A robot vacuum cleaner rests its nose on a swivelling roller. This part holds the roller, turns with it, and has to help the nose onto door sills 12 mm high.

Measure heights from the floor and the rest from the swivel axis. The well in the chassis is 48.4 mm across, with its roof at 33 mm. In the middle a flat thrust face, 10 mm across, lies at 32.5 mm. The swivel's steel stem is 4 mm thick and fixed in your part. Its 7 mm head is underneath, with its upper face at 22 mm.

The barrel-shaped roller trails by 8 mm. It is 19.5 mm across in the middle, 15 mm at its ends and 23 mm long over its hubs. It runs on a fixed 2.5 mm steel pin at a height of 9.75 mm. The pin is 29 mm long under its head, which is 3.9 mm across and 0.8 mm thick.

The nose normally weighs about 5 N, but someone may set the whole robot, 40 N, down on it. Expect hair and grit. 100,000 pieces a year.

A roller of this size cannot climb a 12 mm edge by itself, so the cup does the first half of the lifting. On the side that leads when the robot drives, its underside is a ramp at about 31°. It starts some 15 mm up and comes down to a sole 5.5 mm above the floor. On a 12 mm sill it thus lifts the nose by 6.5 mm. The roller climbs the last 5.5 mm itself. With 5 N on the nose that takes a push of about 10 N, for which the drive wheels, with the other 35 N on them, need a grip of only 0.3.

I mould the cup in acetal, because it slides on sills and turns against the chassis without grease. A 9 mm hub bears on the thrust face, and its 3.94 mm bore grips the stem.

The cup is 40.6 mm across. That leaves nearly 4 mm round it in the well, so that hair does not bind it.

The roller's pin is pressed into closed eyes in two cheeks, each about 2.6 mm thick. With 40 N on the roller, each eye takes 20 N, or 3 MPa. Pins from both sides of the mould form these holes.

Inside, the cup is hollow round the roller's box, with walls of about 2.6 mm. The heel behind the roller is cut up to 11.5 mm.

CAD program (CadQuery, mm):

```python
"""Caster cup."""

import math
import cadquery as cq

DRAFT = 0.6  # on every moulded wall
SIDES = (-1, 1)  # left, right
CASTER_WELL_Z = 33
CUP_D, CUP_Z, CUP_WALL, CASTER_TRAIL = 40.6, (5.5, 30), 2.6, 8
CUP_RAMP, CUP_HEEL_Z, CHEEK_X = (4.5, 15.6), 11.5, 14.5  # the ramp leads when it drives; at the cup's rim it is 15 mm up, which leaves 3 mm over a 12 mm sill
BARREL_D = 19.5
BARREL_L = 22.4
BARREL_PIN_D = 2.5
STEM_D, STEM_Z = 4, 22


def spread(height):
    """How far a drafted wall leans out over a height."""
    return height * math.tan(math.radians(DRAFT))


def barrel_room(t):
    half, r = BARREL_L / 2 + 0.5 + t, BARREL_D / 2 + 1.4 + t
    z0, z1 = 2, STEM_Z + t
    lean = spread(z1 - z0)
    crown, rise = r - CASTER_TRAIL + 1, 3.4
    arc_r = (half**2 + rise**2) / (2 * rise)
    front = cq.Solid.makeCone(arc_r + lean, arc_r, z1 - z0, cq.Vector(0, crown - arc_r, z0))
    return (
        cq.Workplane("XZ", origin=(0, 25, 0))
        .polyline([(-half - lean, z0), (half + lean, z0), (half, z1), (-half, z1)])
        .close()
        .extrude(50)
        .intersect(cq.Workplane(obj=front))
    )


def under_cup(t):
    """The space under the cup's heel, sole and ramp, and the notch at each end of the axle, grown by t."""
    r, sole, (foot, nose), y = CUP_D / 2 + 0.7, CUP_Z[0] + t, CUP_RAMP, -CASTER_TRAIL
    section = (
        cq.Workplane("YZ")
        .polyline([(-r, 0), (r, 0), (r, nose + 1.2 * t), (foot - 0.3 * t, sole), (y - 3.2 + t, sole), (y - 5 + t, CUP_HEEL_Z + t), (-r, CUP_HEEL_Z + t)])
        .close()
        .extrude(r, both=True)
    )
    height = CUP_HEEL_Z + 0.6 + t - 1
    lean = spread(height)
    notches = (
        cq.Workplane("XY", origin=(0, 0, 1))
        .pushPoints([(s * (r + CHEEK_X - t) / 2, y - 2 + t / 2) for s in SIDES])
        .rect(r - CHEEK_X + t + 2 * lean, 10 + t + 2 * lean)
        .extrude(height, taper=DRAFT)
    )
    return section.union(notches)


def make_caster_cup():
    r, (z0, z1), axle = CUP_D / 2, CUP_Z, (-CASTER_TRAIL, BARREL_D / 2)

    room_r = r - CUP_WALL
    room = (
        cq.Workplane(obj=cq.Solid.makeCone(room_r - spread(z1 - z0), room_r, z1 - z0, cq.Vector(0, 0, z0)))
        .cut(barrel_room(CUP_WALL))
        .cut(under_cup(CUP_WALL))
    )

    cup = (
        cq.Workplane("XZ")
        .moveTo(0, z0)
        .lineTo(r - 2.2, z0)
        .threePointArc((r - 0.85, z0 + 0.6), (r - 0.25, z0 + 2))
        .lineTo(r, z1)
        .lineTo(0, z1)
        .close()
        .revolve(360, (0, 0, 0), (0, 1, 0))
        .rotate((0, 0, 0), (0, 0, 1), -90)
        .cut(room)
        .cut(barrel_room(0))
        .cut(under_cup(0))
    )

    boss_z0, boss_z1 = STEM_Z + 1, CASTER_WELL_Z - 0.5
    boss = cq.Solid.makeCone(4.5, 4.5 - spread(boss_z1 - boss_z0), boss_z1 - boss_z0, cq.Vector(0, 0, boss_z0))
    cup = cup.union(cq.Workplane(obj=boss))

    # the jaws beside the axle's ends
    jaw_z0, jaw_z1 = z0 + 1.5, CUP_HEEL_Z + 1
    lean = spread(jaw_z1 - jaw_z0)
    jaw = (
        cq.Workplane("XY")
        .rect(2.4 + 2 * lean, 1 + 2 * lean)
        .extrude(jaw_z1 - jaw_z0, taper=DRAFT)
        .rotate((0, 0, 0), (1, 0, 0), 180)
    )
    for s in SIDES:
        for k in SIDES:
            cup = cup.union(jaw.translate((s * (CHEEK_X + 0.3), axle[0] + k * 2.6, jaw_z1)))

    stem_hole = cq.Workplane("XY", origin=(0, 0, STEM_Z - 1)).circle((STEM_D - 0.06) / 2).extrude(CASTER_WELL_Z - STEM_Z + 1)
    # closed eyes for the axle
    eyes = cq.Workplane("YZ").center(*axle).circle((BARREL_PIN_D - 0.05) / 2).extrude(25, both=True)
    return cup.cut(stem_hole).cut(eyes)


result = make_caster_cup()
```
